This housing piece separates two neighbouring poles of a 400 V, 250 A switch and encloses half of each. We need 40,000 a year.

Measure from the shaft axis and the piece's mid-plane. Pole centres lie 20 mm to either side, where the next pieces meet it and 3 mm copper terminals, 28 mm wide, lie half in each, above and below. Their ears are 32.5 mm wide, 31 to 39 mm from the axis. Lug bolts twist them with 40 N·m.

Insulating tubes, 6 mm in diameter, pass 35 mm above and below the axis. Rotor drums of 28 mm diameter end 3.2 mm from the mid-plane and join through a 23.7 mm journal; their lugs stop on walls 15 mm from the axis. Blade pairs, 9 mm thick overall, swing at 28 mm radius out through front and back. Arc chutes 26 mm wide enter at the upper front and lower back, 14 to 30 mm from the axis. Tie rods must grip the terminals.

Arcs and hot copper rule out a material that softens, so this is BMC, compression moulded along the shaft with 0.5° of draft. Every room, slot and seat therefore opens toward one of the two mouths.

A 6 mm barrier divides the poles, with a 24 mm bore for the journal. Each mouth is cut back 0.15 mm from the pole centre. Two neighbours then stand 0.3 mm apart and clamp the copper instead of each other. The seats follow the terminal with 0.15 mm of play, and solid corner posts surround the ears to resist the lug torque. They cannot take all 40 N·m. It puts 1.3 kN on each of two ears 30 mm apart, and each bears on only 2.1 × 2.7 mm: about 230 MPa, where BMC crushes near 150 MPa. The posts alone hold about 25 N·m. A closer fit along the copper's flanks is no sure cure. Above the ears a flank bears on only 2.8 × 2.7 mm and crushes the BMC at 1.1 kN. Paired with the opposite flank 13 mm below, it adds at most 15 N·m, so even a fit without play would only just reach 40 N·m. The lug bolt must therefore be held with a second spanner while its nut is tightened, and the fitting instructions must say so. Friction under the nut then still brings the posts about half the torque, 20 N·m, which they can hold. The lead engineer must choose whether to accept this, or to have the terminals and the seats of all the housing pieces changed together to give the ears deeper steps.

The front and back slots are 5.5 mm deep from each pole centre, so a joined pair gives the blades 11 mm, 1 mm clear on each side. The chute windows go 13.2 mm deep, leaving solid wall next to the barrier. The tube bores taper from about 6.5 mm at the mouths to 6.2 mm in the middle.

CAD program (CadQuery, mm):

```python
"""Middle shell."""

"""A slice of the housing about its barrier, with half a pole on each side. x runs to the back, y up, z along the shaft."""

from math import radians, tan
import cadquery as cq

DRAFT = 0.5
PLAY = 0.2
POLE_PITCH = 40
CASE_D, CASE_H = 36, 86
ROOM_D, ROOM_H, BARRIER = 30, 78, 6
SLOT_W, SLOT_H = 11, 51
SEAM = 0.3  # the shells stand apart, so that the tie rods clamp the terminals
TIE_AT = 35
TIES = ((0, TIE_AT), (0, -TIE_AT))
TUBE_D = 6
TUNNEL_D, SEAT_W, SEAT_LOW, SEAT_PLAY = 12, 6, 26.5, 0.15  # corner posts hold the terminals by their ears
BAR_W = 25
BAR_T = 3
BAR_REACH = 82
CONTACT_AT = 19
CONTACT_W = 28
EAR_W = 32.5
EAR_L = 8
NOSE_W, NOSE_ANGLE = 18, 30  # the blades meet a slanted edge, and leave it last at the chute
JOGGLE_AT = 45
JOURNAL_D = 24
CHUTE_W = 26
CHUTE_LOW = 14
LINTEL_BEVEL = (2.5, 3.5)


def outline(*corners):
    """A polygon of (x, y, corner radius)."""
    wire = cq.Wire.makePolygon([cq.Vector(x, y, 0) for x, y, _ in corners], close=True)
    for x, y, radius in corners:
        corner = min(wire.Vertices(), key=lambda v: (v.Center() - cq.Vector(x, y, 0)).Length)
        wire = wire.fillet2D(radius, [corner])
    return wire


def lead_in():
    """The ends of a terminal's slanted edge."""
    return [(CONTACT_AT, NOSE_W / 2), (CONTACT_AT + (CONTACT_W - NOSE_W) / 2 * tan(radians(NOSE_ANGLE)), CONTACT_W / 2)]


def terminal_outline():
    side, ear, low, high = CONTACT_W / 2, EAR_W / 2, TIE_AT - EAR_L / 2, TIE_AT + EAR_L / 2
    half = [(BAR_REACH, BAR_W / 2, 1.5), (JOGGLE_AT - 0.5, BAR_W / 2, 1), (CASE_H / 2, side, 1),
            (high, side, 0.8), (high, ear, 0.8), (low, ear, 0.8), (low, side, 0.8), *[(x, y, 1.5) for x, y in lead_in()[::-1]]]
    return outline(*half, *[(x, -y, radius) for x, y, radius in half[::-1]])


def lintel():
    """The bevelled top of a chute's window, from the inside to the front."""
    return [(LINTEL_BEVEL[0] - CASE_D / 2, SEAT_LOW), (-CASE_D / 2, SEAT_LOW + LINTEL_BEVEL[1])]


length = POLE_PITCH / 2
mouth = cq.Workplane("XY", origin=(0, 0, -length))

# One side, from its mouth up to the middle of the barrier
section = cq.Sketch().rect(CASE_D, CASE_H).vertices().fillet(3).reset()
side = cq.Workplane("XY").placeSketch(section).extrude(length - SEAM / 2, taper=DRAFT).mirror("XY")

room = (
    cq.Sketch()
    .rect(ROOM_D, ROOM_H)
    .rarray(CASE_D, CASE_H, 2, 2)
    .rect(2 * SEAT_W, CASE_H - 2 * SEAT_LOW, mode="s")
    .reset()
    .vertices(cq.selectors.BoxSelector((-ROOM_D / 2 + 1, -SEAT_LOW - 1, -1), (ROOM_D / 2 - 1, SEAT_LOW + 1, 1)))
    .fillet(1)
    .reset()
    .push([(0, CASE_H / 2), (0, -CASE_H / 2)])
    .slot(CASE_H - 2 * TIE_AT, TUNNEL_D, angle=90, mode="s")
    .reset()
)
side = side.cut(mouth.placeSketch(room).extrude(length - BARRIER / 2, taper=DRAFT))

slots = mouth.rect(2 * CASE_D, SLOT_H).extrude(SLOT_W / 2, taper=DRAFT)
side = side.cut(slots)

window = (
    mouth.polyline([(-CASE_D, CHUTE_LOW), (0, CHUTE_LOW), (0, SEAT_LOW), *lintel()])
    .close()
    .extrude(CHUTE_W / 2 + PLAY, taper=DRAFT)
)
side = side.cut(window).cut(window.rotate((0, 0, 0), (0, 0, 1), 180))

seat = (
    cq.Workplane("XY")
    .newObject([terminal_outline()])
    .toPending()
    .offset2D(SEAT_PLAY)
    .extrude(BAR_T / 2)
    .translate((0, 0, -length))
)
for angle in (90, 270):
    side = side.cut(seat.rotate((0, 0, 0), (0, 0, 1), angle))

bores = (
    mouth.pushPoints(TIES)
    .circle((TUBE_D + PLAY) / 2 + length * tan(radians(DRAFT)))
    .extrude(length, taper=DRAFT)
)
side = side.cut(bores)

# Both sides, and the journal's hole through the barrier
result = side.union(side.mirror("XY")).cut(cq.Workplane("XY").cylinder(BARRIER, JOURNAL_D / 2))
```
